- What it does: hangs a laser safety scanner below the floor of a mobile robot, at a fixed height.
- Datum: scanner axis, on the floor's underside; x across, y forward, z up.
- Scanner: 80 mm across and 80 mm high, 0.6 kg. Its top face must lie at z = -64. It has M4 threads at x = ±20, y = ±20, and two leads, 5 and 4 mm thick, leave the middle of its top.
- Floor: fixed M5 nuts at x = ±72, y = -41 and -19. A welded wall crosses the floor's upper side at y = -5.
- Room: a cover surrounds it, ±138 mm wide at the floor and ±99 mm at the scanner's top.
- Motion: braking at 3.5 m/s². The scanner must not nod, or its beam leaves the level.
- Dry, indoors. 20 a year.

The scanner weighs only 6 N, but it hangs ahead of the nearest fixing points, so nodding is the thing to prevent. I fold a hat-shaped strap from 2 mm 5052, 42 mm wide, with its legs standing edge-on to the direction of travel.

The strap's middle lies 30 mm behind the scanner's axis, so the weight makes 6 N × 30 mm = 0.18 Nm. Braking adds up to 2.1 N × 104 mm = 0.22 Nm. Two legs, 2 by 42 mm, have a section modulus of 1,176 mm³ that way, and see about 0.34 MPa. How far the thin seat and lips let the scanner nod is to be tested.

- **Legs:** 110 mm apart over their outsides. Lips turn out to x = ±82 and carry four 6 mm holes for the M5 screws.
- **Scanner seat:** the base of the strap runs on forward as an 80 by 54 mm plate with four 4.5 mm holes.
- **Leads:** a 16 mm hole at the axis passes both.

Laser cutting and four straight bends make it, with no welding.

CAD program (build123d, mm):

```python
"""Scanner hanger. It hangs the rear scanner from the floor pan; z = 0 lies on the scanner, 64 below the floor's underside, and the scanner's axis is at y = -295."""

from build123d import *

FLOOR_Z = 235
BELLY_Z = 135
SCANNER_D, SCANNER_H, REAR_SCANNER_Y, POD_H = 80, 80, -295, 44  # the rear scanner stands out of the belly by POD_H
HANGER_Z, HANGER_T, HANGER_Y, HANGER_LEG_X = BELLY_Z - POD_H + SCANNER_H, 2, (-346, -304), 55
HANGER_SCREWS = [(x, y) for x in (-72, 72) for y in (-336, -314)]
SCANNER_SCREWS = [(x, y) for x in (-20, 20) for y in (-20, 20)]
Z = Vector(0, 0, 1)
SIGNS = (-1, 1)


def round_corners(points, radii):
    """A polygon with a radius of its own at each corner."""
    with BuildSketch() as outline:
        with BuildLine():
            Polyline(*points, close=True)
        make_face()
        for point, radius in zip(points, radii):
            if radius:
                fillet(outline.vertices().sort_by_distance((*point, 0))[0], radius)
    return outline.sketch


def bent(line, t, r):
    """The section of a sheet, t thick, folded along this middle line with the inside radius r."""
    points = [Vector(p) for p in line]
    ways = [(b - a).normalized() for a, b in zip(points, points[1:])]
    corners, radii = [], []
    for side in SIGNS:
        for point, a, b in list(zip(points, ways[:1] + ways, ways + ways[-1:]))[::side]:
            corner = point + Z.cross(a + b) * (side * t / 2 / (1 + a.dot(b)))
            turn = a.cross(b).Z * side
            corners.append((corner.X, corner.Y))
            radii.append(0 if abs(turn) < 1e-6 else r if turn > 0 else r + t)
    return round_corners(corners[::-1], radii[::-1])


t, top, lip = HANGER_T, FLOOR_Z - HANGER_Z - HANGER_T / 2, HANGER_SCREWS[-1][0] + 10
x, (back, front) = HANGER_LEG_X - t / 2, HANGER_Y
with BuildPart() as hanger:
    with BuildSketch(Plane.XZ.offset(-front)):
        add(bent([(-lip, top), (-x, top), (-x, t / 2), (x, t / 2), (x, top), (lip, top)], t, t))
    extrude(amount=front - back)
    with BuildSketch(), Locations((0, REAR_SCANNER_Y)):
        RectangleRounded(SCANNER_D, 54, 6)
    extrude(amount=t)
    with Locations((0, REAR_SCANNER_Y, t)):
        Hole(8)
        with Locations(*SCANNER_SCREWS):
            Hole(2.25)
    with Locations(*HANGER_SCREWS):
        Hole(3)

result = hanger.part
```
